We need the pipe that brings water to a roof-washing machine and holds the hose up clear of its tracks. It starts upright on a swivel and ends level.

Take the floor of the lower socket as the origin. The upper socket's floor is 510 mm out and 165 mm up, with its mouth facing back towards the swivel's axis. Both sockets are 14.2 mm in bore and 5 mm deep, in stainless fittings, and the joints must be watertight. Two pipe clips for a diagonal brace, each 14 mm wide, need straight pipe at 60 mm up and at 98 mm out.

It carries 6 L/min at up to 10 bar. A snagged hose pulls outward along the level part with 150 N before it lets go. 150 a year.

The pull acts 160 mm above the mouth of the lower socket, which makes 24 Nm at the pipe's foot. The sockets fix the outside at 14 mm, so the wall decides. At 1 mm the stress would be about 194 MPa, right at the 205 MPa of stainless 304. At 2 mm it is 120 MPa, and I take that. The brace stiffens only the corner and doesn't relieve the foot.

A 2 mm wall leaves a 10 mm bore, where 6 L/min flows at 1.3 m/s, so little pressure is lost.

One bend of 45 mm radius joins the two legs without a fitting that could leak. The upright stays straight up to 120 mm and the level leg from 45 mm outward, so both clips sit on straight pipe. The radius is about three diameters, and a mandrel keeps the bend round.

Stainless 304 welds to the fittings and needs no paint. A steeply hanging hose adds load to the foot, and the pipe as drawn doesn't bear it: 150 N straight down at 510 mm out makes 77 Nm and 384 MPa, and about 13° below level already reaches 205 MPa. The 2 mm wall is good only for a pull within 10° of level. A thicker wall won't do for steeper pulls, as even a solid 14 mm bar would see 284 MPa straight down. Nor can the coupling let go much sooner, since 150 N is only three times the hose's drag. For steeper pulls the pipe, its clips and both fittings with their threads must be larger: a 22 mm pipe with a 2 mm wall sees 133 MPa straight down. That has to be settled before the pipe is made, and a pull test should cover it.

CAD program (build123d, mm):

```python
"""Mast."""

from functools import cache
from build123d import *

SPINDLE_TOP = 527
MAST_D = 14
MAST_WALL = 2
MAST_BEND = 45
ARM_Z = 695
ARM_L = 510
NIPPLE_HEX = 8
NIPPLE_SOCKET = 5
MAST_FOOT = SPINDLE_TOP + NIPPLE_HEX - NIPPLE_SOCKET


@cache
def make_mast():
    with BuildPart() as mast:
        with BuildLine(Plane.YZ):
            FilletPolyline((0, 0), (0, ARM_Z - MAST_FOOT), (ARM_L, ARM_Z - MAST_FOOT), radius=MAST_BEND)
        with BuildSketch():
            Circle(MAST_D / 2)
            Circle(MAST_D / 2 - MAST_WALL, mode=Mode.SUBTRACT)
        sweep()
    return mast.part


result = make_mast()
```
